This roller holds up the slack top run of a rubber track. Datum is the roller's centre on its axle. The track's inner face passes 72 mm above it, and has two rows of guide horns that together span 40 mm and reach 20 mm inward; they must run through the roller without rubbing. It turns on two sealed 6204 bearings (20 x 47 x 14) whose inward faces stand 40 mm apart, with a 26 mm collar between them. The roller runs between posts 78 mm apart and dips into a frame slot 76 mm wide. Load is the track's own weight, about 120 N, with jolts of perhaps three times that, at up to 64 rpm. It lives in salt water and blasting grit. Yearly need: 60.

The load is small and the place is wet, so I turn the roller from acetal. It can't rust and needs no paint, which a track would soon rub off.

The diameter is 144 mm, set by the track's height. At 72 mm wide it clears the frame slot by 2 mm a side. A central groove 44 mm wide leaves 2 mm beside the horns, and its floor at 64 mm diameter lies 20 mm below their tips. Two rims, each 14 mm wide, carry the track.

Each face has a bearing seat, 16 mm deep, so the bearings sit 2 mm inside. The seats are 46.8 mm for a 47 mm ring. That 0.2 mm of grip is more than steel would need, because plastic yields under the press fit, and grows with heat and water. 17 degrees of warming open an acetal seat by 0.08 mm more than the steel ring grows, and a long soaking opens it by about 0.1 mm. With only 0.08 mm of grip, either one would let the rings creep and wear their seats; 0.2 mm covers both together, which take 0.18 mm. A 41 mm bore between the seats leaves a shoulder for each outer ring and clears the collar. The roller is turned from a sawn slug, one face and seat per set-up.

The part in build123d (millimetres):

```python
"""Carrier roller."""

from build123d import *

BEARING = {6204: (20, 28.6, 47, 14), 22206: (30, 38, 62, 25), 6005: (25, 32, 47, 12)}  # bore, inner ring, outside, width
LEAD_IN = 0.5
SEAT_GRIP = 0.02  # N7 seats for outer rings; ten times as much in plastic, which warmth and water open
ROLLER_D = 144
ROLLER_W = 72
RIM_T = 9
GROOVE_W, GROOVE_D, BEARING_GAP, WHEEL_BORE = 44, 64, 40, 41


def outline(points, plane=Plane.XY):
    """A closed outline; a third number rounds that corner."""
    area = sum(a[0] * b[1] - b[0] * a[1] for a, b in zip(points, points[1:] + points[:1]))
    with BuildSketch() as sketch:
        Polygon(*[p[:2] for p in points[:: 1 if area > 0 else -1]], align=None)
        for p in points:
            if len(p) > 2 and p[2]:
                fillet(sketch.vertices().sort_by_distance((p[0], p[1], 0))[0], p[2])
    return plane * sketch.sketch


d = ROLLER_D
width = ROLLER_W
grip = 10 * SEAT_GRIP
dish = 0

r, half, floor, seat = d / 2, width / 2, width / 2 - dish, BEARING[6204][2] - grip
face = [(r - RIM_T - dish / 2, floor), (r - RIM_T, half)] if dish else []
side = [(WHEEL_BORE / 2, BEARING_GAP / 2), (seat / 2, BEARING_GAP / 2), (seat / 2, floor - LEAD_IN), (seat / 2 + LEAD_IN, floor), *face, (r, half, 3), (r, GROOVE_W / 2), (GROOVE_D / 2, GROOVE_W / 2)]
with BuildPart() as part:
    revolve(outline(side + [(p[0], -p[1], *p[2:]) for p in side[::-1]], Plane.XZ), Axis.Z)

result = part.part
```
